Design the outer of two toothed discs in a driven track wheel for a small robot.
- Track: plastic links whose hinge pins lie 7.2 mm apart on a 68.9 mm circle round the wheel. The teeth push on hinge barrels of 2.8 mm diameter, through windows 3 mm wide.
- The track treads the ground at a radius of 36.9 mm; the disc must stay inside that.
- Hub: a shoulder of 10 mm diameter, then a spigot of 8 mm with flats 6 mm apart, 1.5 mm long. A cap of 11 mm diameter clamps the disc from outside.
- The inner disc hangs on three spacers with M3 threads, 4.5 mm across flats, on a 22 mm circle. Both rows of teeth must line up however the discs are turned on assembly.
- Torque: 0.49 N m, half of it passed on to the inner disc.
- Grit gets in, and the links must not be cut.
- 600 a year.

Pins 7.2 mm apart on this circle make 30 teeth. The disc is laser cut from 2 mm stainless 304, which leaves 0.5 mm a side in the links' windows, and is tumbled so that its edges don't cut the plastic.

The tooth gaps have a 1.9 mm radius for barrels of 1.4 mm, and open outward with 30° flanks so that links leave freely. The tips end at 35.5 mm radius, 1.4 mm short of the ground.

The hole, 8.3 mm with flats 6.3 mm apart, takes the torque from the hub. Half of it goes on through three spacers: 245 / (3 x 11) = 7 N each, which is little for M3 screws.

There are six spacer holes, though three are used. They lie 60° apart, exactly five teeth, so any of them brings both rows into line. Six spokes, 3.6 mm wide, join the middle to the rim and save weight.

CAD program (FreeCAD, mm):

```python
"""Outer drive disc."""

import math
import FreeCAD as App
import Part
from FreeCAD import Vector

PITCH = 7.2  # pin to pin with the track pulled taut, and tooth to tooth
TEETH = 30
KNUCKLE_R = 1.4
PITCH_R = PITCH / 2 / math.sin(math.pi / TEETH)
DISC_D = 71
DISC_T = 2
ROOT_R = PITCH_R - KNUCKLE_R - 0.1
TOOTH_GAP_R = 1.9
FLANK_ANGLE = 30
SPOKES = 6
SPOKE_W = 3.6
RIM_R = 29  # inside of the rim
NAVE_AF = 27
SPOKE_FILLET = 2
SPACER_R = 11  # circle of the six holes; every other one carries a spacer
M3_HOLE = 3.2  # spacer holes, for M3 screws
HUB_D = 10
SPIGOT_D = 8
SPIGOT_AF = 6
CUT_FIT = 0.3  # play of the hub in the discs' cut holes


def polar(shape, count, start_angle=0):
    """Copies of a shape, evenly spaced around the z axis."""
    return [shape.rotated(Vector(0, 0, 0), Vector(0, 0, 1), start_angle + i * 360 / count) for i in range(count)]


def sprocket():
    """Teeth, spokes and spacer holes, which all discs share. A tooth and a spoke lie on +x."""
    flank = math.radians(FLANK_ANGLE)
    foot = Vector(-TOOTH_GAP_R * math.sin(flank), TOOTH_GAP_R * math.cos(flank), 0)
    mouth = foot + Vector(3 * math.cos(flank), 3 * math.sin(flank), 0)
    foot_low = Vector(foot.x, -foot.y, 0)
    mouth_low = Vector(mouth.x, -mouth.y, 0)

    nave_r = NAVE_AF / 2 / math.cos(math.pi / SPOKES)
    corners = [
        Vector(nave_r * math.cos(2 * math.pi * i / SPOKES), nave_r * math.sin(2 * math.pi * i / SPOKES), 0)
        for i in range(SPOKES)
    ]
    nave = Part.Face(Part.makePolygon(corners + corners[:1])).extrude(Vector(0, 0, DISC_T))
    spoke = Part.makeBox(2 * RIM_R, SPOKE_W, DISC_T, Vector(0, -SPOKE_W / 2, 0))
    blanks = Part.makeCylinder(RIM_R, DISC_T).cut([nave] + polar(spoke, SPOKES))
    windows = []
    for window in blanks.Solids:
        upright = [e for e in window.Edges if e.BoundBox.ZLength > DISC_T / 2]
        windows.append(window.makeFillet(SPOKE_FILLET, upright))

    outline = Part.Wire([
        Part.Arc(foot, Vector(-TOOTH_GAP_R, 0, 0), foot_low).toShape(),
        Part.LineSegment(foot_low, mouth_low).toShape(),
        Part.LineSegment(mouth_low, mouth).toShape(),
        Part.LineSegment(mouth, foot).toShape(),
    ])
    gap = Part.Face(outline).extrude(Vector(0, 0, DISC_T))
    gap.translate(Vector(ROOT_R + TOOTH_GAP_R, 0, 0))
    gaps = polar(gap, TEETH, 180 / TEETH)

    holes = polar(Part.makeCylinder(M3_HOLE / 2, DISC_T, Vector(SPACER_R, 0, 0)), SPOKES)

    # turned so that the cylinder's seam falls in a tooth gap
    blank = Part.makeCylinder(DISC_D / 2, DISC_T).rotated(Vector(0, 0, 0), Vector(0, 0, 1), 180 / TEETH)
    return blank.cut(gaps + windows + holes)


# double D, takes the hub's torque
double_d = Part.makeCylinder((SPIGOT_D + CUT_FIT) / 2, DISC_T).common(
    Part.makeBox(SPIGOT_AF + CUT_FIT, HUB_D, DISC_T, Vector(-(SPIGOT_AF + CUT_FIT) / 2, -HUB_D / 2, 0))
)
disc = sprocket().cut(double_d)

result = disc
Part.show(result)
```
